Once a turn this cam lifts a push rod slowly and lets it fall, which makes an automaton's smith strike. Seen from the front, the shaft turns clockwise; it is 12 mm thick with a flat 3.6 mm from its axis. From that axis, the rod's flat foot, 14 mm across, must move between 10.2 and 23.2 mm height. The fall belongs where the side opposite the flat passes the top. The floor lies 27 mm below the axis. Along the shaft, measured from the box's middle toward the front, the rod stands at 15.5 mm and the part has the room from 0.1 to 18.8 mm, where a loose spacer begins. The rod presses with 0.2 N. Turned backwards by mistake, the shaft brings 240 N mm. It runs waxed, up to 60 rpm, and 100 are made a year.

A snail shape gives the slow rise and the sudden fall. Its step is radial and lies opposite the bore's flat. The foot leaves the tip asin(7/23.2) = 18° past the top and can be down at atan(7/10.2) = 34°. The radius therefore stays at 10.2 mm for 40° behind the step, so the next rise doesn't meet the falling foot.

From there a cosine curve climbs 12.5 mm over 270°. At most it rises 4.2 mm per radian, so contact stays well within the foot's 7 mm half width. The last 50° add 0.5 mm to make up for play. The tip is rounded by 0.5 mm.

The disc is 6 mm thick, centred under the rod. A 15 mm hub lengthens the D-shaped bore to 18.4 mm, which keeps the disc square on the shaft and spreads the torque of a wrong turn.

It is printed in PLA, disc on the bed, so the running edge stands upright.

CAD program (build123d, mm):

```python
"""Hammer cam. The origin lies on the shaft's axis in the disc's front face, 18.5 mm in front of the box's middle; z points to the front, y away from the flat."""

from math import cos, pi, radians, sin
from build123d import *

KEY_PLAY = 0.2  # on the diameter
LEAD_IN = 0.4
FLAT = 3.6
SHAFT_D = 12
CAM_T = 6
CAM_L = 18.4
HUB_D = 15
SNAIL_R, SNAIL_LIFT, SNAIL_DWELL, STEP_ANGLE, TIP_R = 10.2, 13, 40, 90, 0.5
KICK, KICK_ANGLE = 0.5, 50  # the last of the lift, just before the step, makes up for the play of shaft, rod and arm
HANGING = (Align.CENTER, Align.CENTER, Align.MAX)


def polar(r, angle):
    return Vector(r * cos(radians(angle)), r * sin(radians(angle)))


def snail_radius(angle):
    """The hammer cam's radius at an angle behind its step: dwell, cosine rise, kick."""
    rise = min(max((angle - SNAIL_DWELL) / (360 - SNAIL_DWELL - KICK_ANGLE), 0), 1)
    kick = max(1 - (360 - angle) / KICK_ANGLE, 0)
    return SNAIL_R + (SNAIL_LIFT - KICK) * (1 - cos(pi * rise)) / 2 + KICK * (1 - cos(pi * kick)) / 2


def d_section(d, flat):
    """A circle with a flat at its bottom."""
    with BuildSketch(mode=Mode.PRIVATE) as section:
        Circle(d / 2)
        with Locations((0, -flat)):
            Rectangle(d, d, align=(Align.CENTER, Align.MAX), mode=Mode.SUBTRACT)
    return section.sketch


def d_bore(d, flat, play, length):
    """A bore for a D section, from z = 0 to length, with a lead-in at z = 0, where the shaft enters."""
    with BuildPart(mode=Mode.PRIVATE) as bore:
        for z, ease in ((0, LEAD_IN), (LEAD_IN, 0), (length, 0)):
            with BuildSketch(Plane.XY.offset(z)):
                add(d_section(d + play + 2 * ease, flat + play / 2 + ease))
        loft(ruled=True)
    return bore.part


top = SNAIL_R + SNAIL_LIFT
rise = [polar(snail_radius(a), STEP_ANGLE + a) for a in range(SNAIL_DWELL, 361, 5)]
with BuildPart() as cam:
    with BuildSketch() as snail:
        with BuildLine():
            CenterArc((0, 0), SNAIL_R, STEP_ANGLE, SNAIL_DWELL)
            Spline(*rise)
            Line(polar(top, STEP_ANGLE), polar(SNAIL_R, STEP_ANGLE))
        make_face()
        fillet(snail.vertices().sort_by_distance(polar(top, STEP_ANGLE))[0], TIP_R)
    extrude(amount=CAM_T, dir=(0, 0, -1))
    Cylinder(HUB_D / 2, CAM_L, align=HANGING)
    with Locations((0, 0, -CAM_L)):
        add(d_bore(SHAFT_D, FLAT, KEY_PLAY, CAM_L), mode=Mode.SUBTRACT)

result = cam.part
```
